Two cable outlets on the side of a servo motor, one for the brake lead and one for the encoder lead, use this box. It covers the wires' way into the housing and holds the cable gland.

- Datum: midway between its two screws on the housing's flat, x to the motor's rear, mm.
- Screws: M2.5 x 10 at y ±10, with washers 5 across and 0.5 thick, in threads 4.8 deep, tightened to 0.1 N m.
- Wire hole: 8 across, at x -4.
- Gasket: 0.8 thick, with a bead that pushes back with about 90 N.
- Gland: M8x1, thread 4 long, shoulder 12 across, 12 long outside.
- Room: the flat ends at x 6.5 and y ±14; height up to 20. Another box's rear edge stands at x -26.
- IP65, about 100 °C.
- 40,000 a year.

The gland decides the shape. Pointing straight ahead, it would have 11 mm before the next box and is itself 12 long. So the front corners are cut at a slant, and the gland sits on one of them and looks sideways, turned 30° toward the front.

The box is a drafted hood, 26 mm wide and 14 high, in flame-retardant PA6-GF30. It is moulded, and the slanted M8 thread is tapped afterwards in a jig, which spares the mould a slide. The wall there is about 4 mm, to match the gland's thread; the roof is 1.8.

The screws sit in open recesses, with their seats 5.5 mm above the housing. A 10 mm screw with its washer then reaches 4 mm into the metal. The washers keep the pressure on the plastic at about 15 MPa.

Outboard of each screw a foot 0.8 mm high stands on the housing, so the screws clamp plastic on metal and not on rubber. The feet run almost to the rear edge, where they resist the bead's push under the nose.

The model, in build123d:

```python
"""Signal box."""

from math import cos, radians, sin, tan
from build123d import *

DRAFT = 0.8
CLEAR = {2.5: 2.9, 3: 3.4, 4: 4.5}
BOX_H = 14
GASKET_T = 0.8
SIGNAL_FOOT = (-2, 4.9)
FOOT_W = 2.2
BOX_WALL = 1.8
BOX_DRAFT = 1
GLAND_WALL = 4
GLAND_TAP = GLAND_WALL + 2.5
GLAND_H = 7.2
SIGNAL_REAR = 5.5
SIGNAL_HALF = 13
SIGNAL_KNEE = -3.5
SIGNAL_FRONT = -15
SIGNAL_SLANT = 30
SIGNAL_OUTLINE = [(SIGNAL_REAR, SIGNAL_HALF, 1), (SIGNAL_KNEE, SIGNAL_HALF, 1),
                  (SIGNAL_FRONT, SIGNAL_HALF - (SIGNAL_KNEE - SIGNAL_FRONT) * tan(radians(SIGNAL_SLANT)), 1)]
SIGNAL_ROOM = [(3.7, -5.4, 0.8), (3.7, 5.4, 0.8), (-2.5, 5.4, 2), (-4.1, 8.1, 0.6), (-13.2, 2.8, 0.8),
               (-13.2, -5.3, 0.8), (-5.2, -10, 0.8), (-2.5, -5.4, 2)]
SIGNAL_SCREW = 10
SIGNAL_SEAT = 5.5
SIGNAL_THREAD = 8
SIGNAL_GLAND_ALONG = 7.4
SCREW_RECESS = 6
RECESS_WALL = 1.1
UP = (Align.CENTER, Align.CENTER, Align.MIN)
DOWN = (Align.CENTER, Align.CENTER, Align.MAX)


def outline(points, plane=Plane.XY):
    """A closed outline through (x, y) or (x, y, corner radius)."""
    area = sum(a[0] * b[1] - b[0] * a[1] for a, b in zip(points, points[1:] + points[:1]))
    with BuildSketch(plane) as sketch:
        Polygon(*[p[:2] for p in (points if area > 0 else points[::-1])], align=None)
        for x, y, radius in [p for p in points if len(p) == 3]:
            fillet(sketch.vertices().sort_by_distance((x, y, 0))[0], radius)
    return sketch.sketch


def drafted(section, height, angle):
    """The section drawn out along z; its sides lean in by the angle, or out if that is negative."""
    way = 1 if height > 0 else -1
    with BuildPart() as prism:
        extrude(section, amount=abs(height), dir=(0, 0, way))
        sides = prism.faces().filter_by(lambda face: face.bounding_box().size.Z > abs(height) / 2)
        draft(sides, Plane(origin=section.face().center(), z_dir=(0, 0, way)), angle)
    return prism.part


def both_sides(points):
    return points + [(p[0], -p[1], *p[2:]) for p in points[::-1]]


def lean(depth, angle=DRAFT):
    return depth * tan(radians(angle))


def gland_plane(x, y, heading):
    """The seat of a gland on the drafted wall whose foot passes through x, y and which looks toward heading."""
    out = Vector(cos(radians(heading)), sin(radians(heading)))
    return Plane(origin=Vector(x, y, GLAND_H) - out * lean(GLAND_H - GASKET_T, BOX_DRAFT), x_dir=out.cross(Vector(0, 0, 1)), z_dir=out + Vector(0, 0, lean(1, BOX_DRAFT)))


SIGNAL_GLAND = gland_plane(SIGNAL_KNEE - SIGNAL_GLAND_ALONG * cos(radians(SIGNAL_SLANT)), SIGNAL_HALF - SIGNAL_GLAND_ALONG * sin(radians(SIGNAL_SLANT)), 90 + SIGNAL_SLANT)
SIGNAL_SCREWS = [(0, SIGNAL_SCREW), (0, -SIGNAL_SCREW)]


def feet(screws, span, play=0):
    """A patch outboard of each of a box's two screws."""
    with BuildSketch() as patches:
        with Locations(*[(sum(span) / 2, y * (1 + FOOT_W / 2 / abs(y))) for _, y in screws]):
            RectangleRounded(span[1] - span[0] + 2 * play, FOOT_W + 2 * play, 0.3)
    return patches.sketch


def box_shell(shape, room, screws, seat, foot):
    """A drafted hood with its screw recesses, as it leaves the mould."""
    side = max(p[1] for p in shape)
    with BuildPart() as box:
        add(drafted(outline(both_sides(shape), Plane.XY.offset(GASKET_T)), BOX_H - GASKET_T, BOX_DRAFT))
        fillet(box.faces().sort_by(Axis.Z)[-1].edges(), 0.5)
        with BuildPart(mode=Mode.SUBTRACT):
            add(drafted(room, BOX_H - GASKET_T - BOX_WALL, BOX_DRAFT))
            with Locations(*[(x, y, seat - RECESS_WALL) for x, y in screws]):
                Cone(SCREW_RECESS / 2 + RECESS_WALL, SCREW_RECESS / 2 + RECESS_WALL + lean(BOX_H, BOX_DRAFT), BOX_H, align=UP, mode=Mode.SUBTRACT)
        with BuildSketch(Plane.XY.offset(seat), mode=Mode.PRIVATE) as recess:
            with Locations((0, screws[0][1] + side / 2)):
                SlotCenterToCenter(side, SCREW_RECESS, rotation=90)
        with PolarLocations(0, 2):
            add(drafted(recess.sketch, BOX_H, -BOX_DRAFT), mode=Mode.SUBTRACT)
        extrude(feet(screws, foot), amount=GASKET_T)
        with Locations(*[(x, y, seat) for x, y in screws]):
            Cone(CLEAR[2.5] / 2 + lean(seat, 0.6), CLEAR[2.5] / 2 - 0.05, seat, align=DOWN, mode=Mode.SUBTRACT)
    return box.part


def signal_room():
    return outline(SIGNAL_ROOM, Plane.XY.offset(GASKET_T))


def signal_box_moulding():
    return box_shell(SIGNAL_OUTLINE, signal_room(), SIGNAL_SCREWS, SIGNAL_SEAT, SIGNAL_FOOT)


with BuildPart() as box:
    add(signal_box_moulding())
    with Locations(SIGNAL_GLAND):
        Cylinder(SIGNAL_THREAD / 2, GLAND_TAP, align=DOWN, mode=Mode.SUBTRACT)

result = box.part
```
